- Datum: the plane of two rails' tops, midway between them, at the rack's centre; X runs along the rails.
- Carries a 1 kg telemetry unit, 95 x 115 x 30 mm, between the rails of a drone's drop rack, at up to 2.5 g. The unit must stay below the rails' tops.
- Unit: four M3 screws from above at X 53 and 134, Y ±51.5.
- Guard plate above: M3 posts at (45, -79), (111.5, -86), (45, 81) and (111.5, 74.5).
- Rails: inner faces at Y ±66, 33 mm wide, edges rounded 3 mm, one M4 bolt each at X 77.5, Y ±82.5.
- Keep clear: a bracket up to X 38.5; blocks from X 121.5 to 164.5 outside Y ±61; beams 65 mm below the datum.
- Outdoors. 200 a year.

A unit 30 mm high has to hang between two rails and be held from their tops. That is a hat section: two flanges on the rails, two webs, and a floor 37 mm down. Cut and bent from one 2.5 mm sheet of 5052, it needs no joints and no tool of its own.

The webs stand 0.3 mm inside the rails, so they centre the tray while it is bolted down. The webs end at X 117.5, 4 mm before the blocks. The unit's screws at X 134 lie further on, so the floor alone continues to X 149.5, as a tongue 120 mm wide that passes the blocks with 1 mm on each side. A relief beside each web's end keeps the bend from tearing.

Threads in 2.5 mm sheet would be short, so 4.2 mm holes take clinch nuts in the floor and standoffs in the flanges. The floor has two more holes, 12 and 7 mm.

The posts at X 111.5 set the flanges' length. A clinch standoff in a 4.2 mm hole needs 6 mm from its centre to the sheet's edge, or the edge bulges and the post holds less. Flanges that ended at X 116 would leave 4.5 mm; ending at X 117.5, they give the full 6 mm. The bolt holes stay at X 77.5 with the rails' bolts, 0.75 mm off the flanges' middle.

CAD program (OpenSCAD, mm):

```openscad
// Tray. Its origin is the datum: on the plane of the rails' tops, at the rack's centre.

$fn = 96;
eps = 0.01;

CLEAR_4 = 4.5;  // ISO 273 medium
TOP = 420;  // height of the rails' tops in the rack; it cancels out here
MAIN_Y = 82.5;
BEAM_W = 33;
TRAY_T = 2.5;
TRAY_R = 2.5;
TRAY_X = [39, 117.5];  // the flanges end 6 past the last posts, as a clinch standoff needs
TRAY_END = 149.5;
TRAY_FLOOR = TOP - 37;
TRAY_HALF = 94;
TRAY_WEB = MAIN_Y - BEAM_W / 2 - 0.3;
TRAY_TONGUE = 60;
TRAY_RELIEF = [3, 57];
TRAY_BOLT_X = 77.5;  // set by the rails' bolts
TRAY_HOLES = [[58.5, 6.5, 12], [129, 6.5, 7]];
TRAY_NUTS = [for (x = [53, 134], y = [-51.5, 51.5]) [x, y]];
TRAY_POSTS = [[45, -79], [111.5, -86], [45, 81], [111.5, 74.5]];
CLINCH_D = 4.2;

floor_z = TRAY_FLOOR - TOP;
web = TRAY_WEB - TRAY_T;

function xy(p) = [p[0], p[1]];
function unit(v) = v / norm(v);
function reversed(list) = [for (i = [len(list) - 1 : -1 : 0]) list[i]];

// The points of a square corner p, rounded by its radius, between its neighbours a and b.
function corner(a, p, b) =
    let (r = p[2], u = unit(xy(a) - xy(p)), v = unit(xy(b) - xy(p)), steps = $fn / 4)
    r == 0 ? [xy(p)] :
    [for (i = [0 : steps])
        let (t = 90 * i / steps)
        xy(p) + r * (u * (1 - sin(t)) + v * (1 - cos(t)))];

// A polygon through square corners [x, y, radius].
module outline(corners) {
    n = len(corners);
    polygon([
        for (i = [0 : n - 1])
            each corner(corners[(i + n - 1) % n], corners[i], corners[(i + 1) % n])
    ]);
}

// A hole down from z = 0.
module bore(d, depth) {
    translate([0, 0, -depth - eps])
        cylinder(d = d, h = depth + 2 * eps);
}

// The floor runs on past the bends, with a relief at each.
module tray_tongue() {
    end = TRAY_X[1] + TRAY_RELIEF[0];
    half = [
        [TRAY_X[1] - 1, TRAY_RELIEF[1], 0],
        [end, TRAY_RELIEF[1], 1],
        [end, TRAY_TONGUE, 1],
        [TRAY_END, TRAY_TONGUE, 2]
    ];
    outline(concat(half, [for (c = reversed(half)) [c[0], -c[1], c[2]]]));
}

// The bent sheet's section, in y and z.
module tray_section() {
    half = [
        [TRAY_HALF, 0, 0],
        [TRAY_HALF, TRAY_T, 0],
        [web, TRAY_T, TRAY_R + TRAY_T],
        [web, floor_z, TRAY_R]
    ];
    below = [
        [TRAY_WEB, floor_z - TRAY_T, TRAY_R + TRAY_T],
        [TRAY_WEB, 0, TRAY_R]
    ];
    function mirrored(corners) = [for (c = reversed(corners)) [-c[0], c[1], c[2]]];
    outline(concat(half, mirrored(half), mirrored(below), below));
}

module tray() {
    difference() {
        union() {
            translate([TRAY_X[0], 0, 0])
                rotate([90, 0, 90])
                    linear_extrude(TRAY_X[1] - TRAY_X[0])
                        tray_section();
            translate([0, 0, floor_z - TRAY_T])
                linear_extrude(TRAY_T)
                    tray_tongue();
        }
        for (h = TRAY_HOLES)
            translate([h[0], h[1], floor_z])
                bore(h[2], TRAY_T);
        for (p = TRAY_NUTS)
            translate([p[0], p[1], floor_z])
                bore(CLINCH_D, TRAY_T);
        for (p = TRAY_POSTS)
            translate([p[0], p[1], TRAY_T])
                bore(CLINCH_D, TRAY_T);
        for (y = [-MAIN_Y, MAIN_Y])
            translate([TRAY_BOLT_X, y, TRAY_T])
                bore(CLEAR_4, TRAY_T);
    }
}

tray();
```
